- Extends a motor shaft forward and carries a small pinion at its front end.
- Datum: the shank's front shoulder, against which the pinion's teeth end.
- The rear face butts against a 35 mm shaft shoulder, 71 mm behind the datum.
- The shaft's stub reaches 32 mm forward from there: 22.05 h5, with a key 6 mm wide that stands 2.5 mm proud, from 2 to 30 mm ahead of the rear face.
- The pinion's journal enters from the front: 17.55 h5, 30 mm long.
- One M6 screw on the axis draws all three together.
- 60 N m at peak, reversing; no side load. Each joint should hold well over twice that.
- The journal must run true to the stub within 0.008 mm.
- Turns in gear oil, inside a 42 mm passage.
- 3,000 a year.

Two press joints in line, true within 0.008 mm, decide this part. Both bores are ground in one line after turning from quenched and tempered 42CrMo4, which takes the fit pressure without further hardening.

- **Bores:** 17.5 H6 at the front and 22 H6 at the rear give 0.05 mm of nominal interference. I estimate at least 170 N m by friction at either joint.
- **Groove:** between the bores lies a groove 4 mm long and 29 mm in diameter. The tool that slots the 6 mm keyway runs out into it.
- **Outside:** 37 mm leaves a 4 mm wall at the groove and 2.5 mm of air to the passage on each side. Torsion at the groove is only 10 MPa at 60 N m, so the wall serves the press fits more than the torque.
- **Ends:** both bores have 0.5 mm lead-ins for pressing, and the outer edges are chamfered by 0.8 mm.

The part in build123d (millimetres):

```python
"""Pinion shank. Its origin lies in its front shoulder. The keyway's slotting tool runs out in a groove."""

import math
from build123d import *

LEAD_IN = 0.5
SHOULDER_Z = -91
NOSE_Z = -20
SHANK_D = 37
SHANK_CHAMFER = 0.8
JOURNAL_D = 17.5
STUB_D, STUB_L, CHIP_ROOM = 22, 32, 4
STUB_KEY = (6, 6, 28, 3.5, 2.8)


def contour(*corners):
    """(diameter, z) points of a turned contour; a third number chamfers that corner."""
    points = []
    for k, (d, z, *cut) in enumerate(corners):
        if not cut:
            points.append((d, z))
            continue
        for other in (corners[k - 1], corners[(k + 1) % len(corners)]):
            run = math.hypot((other[0] - d) / 2, other[1] - z)
            points.append((d + (other[0] - d) * cut[0] / run, z + (other[1] - z) * cut[0] / run))
    return points


def section(*corners):
    """The half section of a turned shape, to be revolved about z."""
    points = [(d / 2, z) for d, z in contour(*corners)]
    if sum(a[0] * b[1] - a[1] * b[0] for a, b in zip(points, points[1:] + points[:1])) < 0:
        points.reverse()
    with BuildSketch(Plane.XZ) as half:
        Polygon(*points, align=None)
    return half.sketch


def band(bore, outside, z, width):
    """The section of a plain ring or groove."""
    return section((bore, z), (outside, z), (outside, z + width), (bore, z + width))


SHANK_L = NOSE_Z - SHOULDER_Z
STUB_SEAT_Z, STUB_ROOM_D = SHANK_L - STUB_L - CHIP_ROOM, STUB_D + 2 * STUB_KEY[4] + 1.4

with BuildPart() as shank:
    revolve(section((SHANK_D, 0, SHANK_CHAMFER), (SHANK_D, SHANK_L, SHANK_CHAMFER), (STUB_D, SHANK_L, LEAD_IN), (STUB_D, STUB_SEAT_Z), (JOURNAL_D, STUB_SEAT_Z),
                    (JOURNAL_D, 0, LEAD_IN)), Axis.Z)
    revolve(band(JOURNAL_D, STUB_ROOM_D, STUB_SEAT_Z, CHIP_ROOM), Axis.Z, mode=Mode.SUBTRACT)
    with Locations((0, 0, STUB_SEAT_Z)):
        Box(STUB_D / 2 + STUB_KEY[4], STUB_KEY[0], STUB_L + CHIP_ROOM, align=(Align.MIN, Align.CENTER, Align.MIN), mode=Mode.SUBTRACT)

result = shank.part
```
